The plain end of a 5 mm wire rope must be held on the outside of a hoist's drum, where a fitter can undo it from behind with a hex key. The drum has a flat 68 mm from its axis, 47 mm wide and at least 40 mm long, with two M6 threads 22 mm apart along the axis and 10 mm deep; the rope crosses between them, and nothing may reach 86 mm from the axis as the drum turns, for the rope guide's underside passes there when the drum is emptied to change the rope. At least 3.8 turns stay on the drum, so of a 6.2 kN snag about 0.6 kN gets this far. The rope must not be crushed; 150 hoists a year, one each.

With so little pull left at the end, a single bridge plate over the rope will do: 38 mm long, 20 mm wide and 10 mm thick, with a screw on each side of the rope.

What matters is the groove in its underside. It is 5 mm wide and 4.2 mm deep, so the plate squeezes the rope by 0.8 mm and then lands on the flat. However hard the fitter pulls, he can't crush the strands, and the screws stay tight against metal. The grip is to be proved with a pull test.

The thickness suits M6 × 20 screws, which then fill the 10 mm of thread. Their heads end 84 mm from the axis, inside the limit. Rounded corners of 4 mm spare the fitter's fingers.

The blank is laser-cut from S235 plate and drilled, the groove is milled, and the piece is zinc-plated.

The part in CadQuery (millimetres):

```python
"""Rope clamp."""

import cadquery as cq

CLEAR = {3: 3.4, 4: 4.5, 5: 5.5, 6: 6.6, 8: 9, 10: 11, 12: 13.5, 16: 17.5, 20: 22}
ROPE_D = 5
ROPE_CLAMP = (38, 20, 10)
ROPE_CLAMP_PITCH = 22
ROPE_SQUEEZED = 4.2
UP = (True, True, False)
ROPE_CLAMP_HOLES = [(0, s * ROPE_CLAMP_PITCH / 2) for s in (1, -1)]

length, width, t = ROPE_CLAMP
result = (
    cq.Workplane("XY")
    .box(width, length, t, centered=UP)
    .edges("|Z")
    .fillet(4)
    .cut(cq.Workplane("XY").box(width, ROPE_D, ROPE_SQUEEZED, centered=UP))
    .faces(">Z")
    .workplane(origin=(0, 0, 0))
    .pushPoints(ROPE_CLAMP_HOLES)
    .hole(CLEAR[6])
)
```
